Two of our quadcopter's four rotors turn anticlockwise, seen from above. Each has two blades that hang free on a screw and are flung straight by the spin. We need this blade 200,000 times a year.

The rotor's flat top is z 0. The blade's screw stands 5.8 mm from the rotor's axis, with a second one opposite. Its shoulder is 3 mm across and 5.8 long, under a head 5 across and 0.85 high. Nothing else comes within 85 mm of the rotor's axis at blade height.

A rotor carries 0.59 N in hover at 6,200 rpm. Design it for 1.5 N, and for 9,000 rpm at most. Hover power is short, so use the room. Owners fold the blades by hand and knock them against things.

Hover power falls with rotor diameter, so the blade uses most of the free circle. Its tip runs 78.5 mm from the axis, which leaves 6.5 mm to the nearest obstacle.

It is up to 19 mm wide in plan. The pitch falls from about 18° near the hub to 6° near the tip, because the tip moves faster. Thickness goes from 1.7 to 0.9 mm, and the edges are rounded, which suits both the mould and fingers.

The hub is 5.6 mm high on a 5.8 shoulder. That leaves 0.2 of end play, so the blade swings freely with the screw tight. A blade of roughly 1.65 g pulls with about 55 N at 9,000 rpm, only 3.3 MPa in the hub's two 1.5 mm walls. The root, where the blade leaves the hub, has it harder: it is some 5.6 mm wide and 1.6 thick, so the pull alone makes 7 MPa there. Half of the 1.5 N, about 47 mm further out, bends it with 35 N·mm, and the pull, which runs some 0.7 mm below the root's middle, adds about 40. On a section modulus of about 1.7 mm³ that is 44 MPa, so some 50 in all. Moist PA6-GF30 breaks at about 110, so the root holds.

PA6-GF30 is stiff enough for so thin a section. The mould is gated behind the hub, so that the glass fibres lie along the span.

CAD program (CadQuery, mm):

```python
"""Anticlockwise blade."""

import cadquery as cq

BLADE_HUB = (6.2, 5.6)
BLADE_SHOULDER = 3
BLADE_HEAD = (5, 0.85)
BLADE = [  # span, leading edge y and z, trailing edge y and z, thickness
    (1.8, 1.9, 4.5, -1.9, 4.1, 1.7), (6.7, 4.9, 5.3, -5.6, 3.3, 1.4), (11.5, 7, 6.1, -7.9, 1.8, 1.25), (17, 7.8, 6.5, -9.8, 0.7, 1.2),
    (27, 7.5, 6.3, -11.5, 0.5, 1.15), (40, 6.7, 5.2, -11.9, 0.9, 1.1), (54, 5, 4.4, -10.2, 1.8, 1), (64, 3.5, 4.2, -7.9, 3, 0.95),
    (69.5, 2.2, 4.2, -6, 3.7, 0.9), (72.7, 0.4, 4.2, -3.9, 4, 0.9)]
CAMBER = 0.03
BLADE_EDGE = 0.85  # rounded


def turned(profile):
    """A solid of revolution about z from (radius, z)."""
    return cq.Workplane("XZ").polyline(profile).close().revolve(360, (0, 0, 0), (0, 1, 0))


def camber_line(station, t):
    """The point of a blade's middle surface at t of the chord, from the leading edge."""
    x, y0, z0, y1, z1, _ = station
    return cq.Vector(x, y0 + (y1 - y0) * t, z0 + (z1 - z0) * t + 4 * CAMBER * (y0 - y1) * t * (1 - t))


def blade():
    """The blade of a rotor that turns anticlockwise, seen from above; x = y = 0 is its screw's axis, z = 0 the rotor's flat top, and the tip points to +x."""
    chord = ((0, 0), (0.08, 0.6), (0.3, 1), (0.65, 0.85), (1, 0))  # share of the chord, share of the thickness
    sections = []
    for station in BLADE:
        nose = BLADE_EDGE / 3 / (station[1] - station[3])
        upper, lower = (
            [camber_line(station, nose + t * (1 - 2 * nose)) + cq.Vector(0, 0, way * (BLADE_EDGE + (station[5] - BLADE_EDGE) * full) / 2) for t, full in chord]
            for way in (1, -1)
        )
        back, face = (cq.Edge.makeSpline(side, parameters=[t for t, _ in chord]) for side in (upper, lower))
        trailing = cq.Edge.makeSpline([upper[-1], camber_line(station, 1), lower[-1]])
        leading = cq.Edge.makeSpline([lower[0], camber_line(station, 0), upper[0]])
        sections.append(cq.Wire.assembleEdges([back, trailing, face, leading]))

    radius, high = BLADE_HUB[0] / 2, BLADE_HUB[1]
    hub = turned([(0, 0), (radius - 0.1, 0), (radius, high / 2), (radius, high + 0.4), (0, high + 0.4)])
    shoulder, head = (BLADE_SHOULDER + 0.2) / 2, (BLADE_HEAD[0] + 0.2) / 2
    bore = turned([
        (0, 0), (shoulder, 0), (shoulder, high - 0.3), (shoulder + 0.3, high),
        (head, high), (head, high + 2), (0, high + 2)])
    return cq.Workplane(obj=cq.Solid.makeLoft(sections)).union(hub).cut(bore)


result = blade()
```
